Four motor cables enter a robot's base side by side. A fixed saddle holds their lower halves. Design the piece that closes over them, so that a tug never reaches the sockets.

Measured from the middle of the saddle's flat top, 50 x 10 mm:
- half-round grooves run across the 10 mm: radius 2.3 at -12, 3.05 at -4 and +4, 2.8 at +12;
- the cables in them are Ø5, Ø6.5, Ø6.5 and Ø6;
- M4 threads, 12 deep, stand at ±20.5, midway across the 10 mm, for M4x16 button-head screws;
- above the saddle 9 mm is free, in an arch 56 mm wide.

Each cable is loose cores in a braided sleeve, which must not be cut. The fitter closes it with one hex key. 200 are needed each year.

The bar mirrors the saddle: a milled aluminium block of 50 x 10 x 6 mm with four half-round grooves of the same radii. Closed face to face, the two halves leave passages 0.4 mm smaller than the cables. The squeeze is thus set by the metal and not by how hard the fitter pulls. The cores lie loose in their sleeves, so a pull on each clamped cable must still show that 0.4 mm holds them too.

Six millimetres fits under the arch and leaves 2.95 mm over the deepest groove. It also lets the M4x16 screws reach 10 mm into the saddle. Their Ø4.5 holes stand outside all four cables.

Both mouths of every groove have a 0.8 mm chamfer, so that no sharp edge bites a sleeve where the cable bends away.

The long edges of the grooves are broken by 0.3 mm. Each cable is 0.2 mm wider than its groove on either side, so sharp edges could nip its sleeve as the bar closes. The saddle's edges need the same break, which is asked of its designer.

The bar also fits turned end for end. The Ø5 cable then lies loose in a passage 5.1 mm high, and the Ø6 one is squeezed by 0.9 mm. A punched dot, 1 mm across, therefore marks the bar's end next to the 2.3 mm groove. The saddle's designer is asked for the same dot on the saddle's end, and the two are closed dot to dot.

CAD program (build123d, mm):

```python
"""Clamp bar. X runs along the saddle, Y up from it and Z across it; the middle of the saddle's flat top is at (0, 23, 5)."""

import math
from typing import NamedTuple
from build123d import *

UP, DOWN = (0, 0, 1), (0, 0, -1)
PITCH = {2.5: 0.45, 3: 0.5, 4: 0.7, 5: 0.8, 6: 1, 8: 1.25, 25: 1.5}  # M25 is a fine thread
TAP_DRILL = {2.5: 2.05, 3: 2.5, 4: 3.3, 5: 4.2, 6: 5, 8: 6.8}
CLEARANCE = {2.5: 2.9, 3: 3.4, 4: 4.5, 5: 5.5, 6: 6.6, 8: 9}
COUNTERBORE = {2.5: 5, 3: 6, 4: 8, 6: 11, 8: 16}
DRILL_POINT = 140
RUN_OUT = 2.5  # pitches that the drill goes past a blind thread
REAMING, REAM_RUN_OUT = 0.2, 1.5
GUIDE_D = 8
GUIDE_LEAD = 0.2


class Holes(NamedTuple):
    """A pattern of like holes: their mouths, the way into the metal, and the depth of the full diameter."""
    kind: str
    size: float
    depth: float
    at: list
    way: tuple = DOWN
    through: bool = True
    sink: float = 0
    guide: float = 0
    lip: float = 0  # chamfer on a counterbore's edge

    @property
    def d(self):
        return CLEARANCE[self.size] if self.kind == "clear" else self.size

    @property
    def drill(self):
        if self.kind == "tap":
            return TAP_DRILL[self.size]
        return round(self.size - REAMING, 1) if self.kind == "ream" else self.d

    @property
    def drilled(self):
        return self.depth + (0 if self.through else RUN_OUT * PITCH[self.size] if self.kind == "tap" else REAM_RUN_OUT)

    @property
    def point(self):
        return self.drill / 2 / math.tan(math.radians(DRILL_POINT / 2))

    def seats(self, lift=0):
        """Where the screws' heads bear."""
        way = Vector(self.way)
        return [Plane(Vector(p) + way * (self.sink - lift), z_dir=-way).location for p in self.at]

    def threads(self):
        along = lambda p, depth: list(Vector(p) + Vector(self.way) * depth)
        return [{"male": False, "d": self.size, "pitch": PITCH[self.size], "from": along(p, self.guide), "to": along(p, self.depth)}
                for p in self.at if self.kind == "tap"]


def tapped(size, depth, at, way=DOWN):
    return Holes("tap", size, depth, at, way, through=False)


def clearance(size, depth, at, way=DOWN, sink=0, lip=0):
    return Holes("clear", size, depth, at, way, sink=sink, lip=lip)


def plain(d, depth, at, way=DOWN, through=True):
    return Holes("plain", d, depth, at, way, through)


LEAD = 0.5
BREAK = 0.3  # on the long edges of the grooves, which the cables' sleeves meet
ARM_CABLE, MOTOR_CABLE = 5, 6
SHOULDER_CABLE = 6.5  # of both shoulder motors, with 0.75 mm2 cores for their 6 A windings
PANEL_ROOM = (10, 38)
INLET_Y = 23
CLAMP_W, CLAMP_T, CLAMP_Y, CLAMP_BAR_H, CLAMP_SQUEEZE, CLAMP_LEAD = 50, 10, INLET_Y, 6, 0.4, 0.8
CLAMP_LANES = [(12, MOTOR_CABLE), (-4, SHOULDER_CABLE), (4, SHOULDER_CABLE), (-12, ARM_CABLE)]  # of axes 1 to 4
CLAMP_SCREWS, CLAMP_BAR_PITCH = [(s * 12, PANEL_ROOM[0] / 2) for s in (-1, 1)], 41
CLAMP_GROOVES = [plain(d - CLAMP_SQUEEZE, CLAMP_T, [(x, CLAMP_Y, CLAMP_T)]) for x, d in CLAMP_LANES]
CLAMP_HOLES = [clearance(4, CLAMP_T, [(x, y, 0) for x, y in CLAMP_SCREWS], UP),
               tapped(4, 12, [(s * CLAMP_BAR_PITCH / 2, CLAMP_Y, CLAMP_T / 2) for s in (-1, 1)], (0, -1, 0))]
CLAMP_BAR_HOLES = clearance(4, CLAMP_BAR_H, [(x, y + CLAMP_BAR_H, z) for x, y, z in CLAMP_HOLES[1].at], (0, -1, 0))


def cut_holes(*patterns):
    """Drills, counterbores, taps or reams each pattern in the part that is being built."""
    for h in patterns:
        half = [(0, 0), (h.d / 2, 0), (h.d / 2, -h.depth), (0, -h.depth)]
        if h.sink:
            r = COUNTERBORE[h.size] / 2
            half[1:2] = dict.fromkeys([(r + h.lip, 0), (r, -h.lip), (r, -h.sink), (h.d / 2, -h.sink)])
        if h.guide:
            half[1:2] = dict.fromkeys([(GUIDE_D / 2 + GUIDE_LEAD, 0), (GUIDE_D / 2, -GUIDE_LEAD), (GUIDE_D / 2, -h.guide), (h.d / 2, -h.guide)])
        if not h.through:
            half[-1:] = [(h.drill / 2, -h.depth), (h.drill / 2, -h.drilled), (0, -h.drilled - h.point)]
        tool = Solid.revolve(Face(Wire.make_polygon([(r, 0, z) for r, z in half])), 360, Axis.Z)
        with Locations(*h.seats(h.sink)):
            add(tool, mode=Mode.SUBTRACT)


def cut_bore(d, at, depth, way=DOWN, lead=LEAD, far_lead=0):
    """A bore or recess with a lead-in at its mouth, and another where it comes out."""
    half = [(0, 0), (d / 2 + lead, 0), (d / 2, -lead), (d / 2, far_lead - depth), (d / 2 + far_lead, -depth), (0, -depth)]
    tool = Solid.revolve(Face(Wire.make_polygon([(r, 0, z) for r, z in dict.fromkeys(half)])), 360, Axis.Z)
    with Locations(Plane(at, z_dir=-Vector(way)).location):
        add(tool, mode=Mode.SUBTRACT)


def cornered(w, h, corner, at=(0, 0)):
    with BuildSketch() as outline:
        with Locations(at):
            Rectangle(w, h)
        chamfer(outline.vertices(), corner)
    return outline.sketch


def clamp_bar_outline():
    return cornered(CLAMP_W, CLAMP_BAR_H, LEAD, (0, CLAMP_Y + CLAMP_BAR_H / 2))


def groove_breaks():
    """What breaks the grooves' long edges at the parting face; the slopes end inside the grooves."""
    with BuildSketch() as breaks:
        for groove in CLAMP_GROOVES:
            x, w = groove.at[0][0], groove.d / 2 + BREAK
            Polygon((x - w, CLAMP_Y), (x - w + 1, CLAMP_Y - 1), (x + w - 1, CLAMP_Y - 1),
                    (x + w, CLAMP_Y), (x + w - 1, CLAMP_Y + 1), (x - w + 1, CLAMP_Y + 1), align=None)
    return breaks.sketch


def clamp_half(outline, *holes):
    with BuildPart() as p:
        extrude(outline, CLAMP_T)
        for groove in CLAMP_GROOVES:
            cut_bore(groove.d, groove.at[0], CLAMP_T, lead=CLAMP_LEAD, far_lead=CLAMP_LEAD)
        extrude(groove_breaks(), CLAMP_T, UP, mode=Mode.SUBTRACT)
        cut_holes(*holes)
    return p.part


def make_clamp_bar():
    with BuildPart() as p:
        add(clamp_half(clamp_bar_outline(), CLAMP_BAR_HOLES))
        # The punched dot, on the end next to the smallest groove: a lead-in without a bore
        cut_bore(0, (-CLAMP_W / 2, CLAMP_Y + CLAMP_BAR_H / 2, CLAMP_T / 2), LEAD, (1, 0, 0))
    return p.part


result = make_clamp_bar()
```
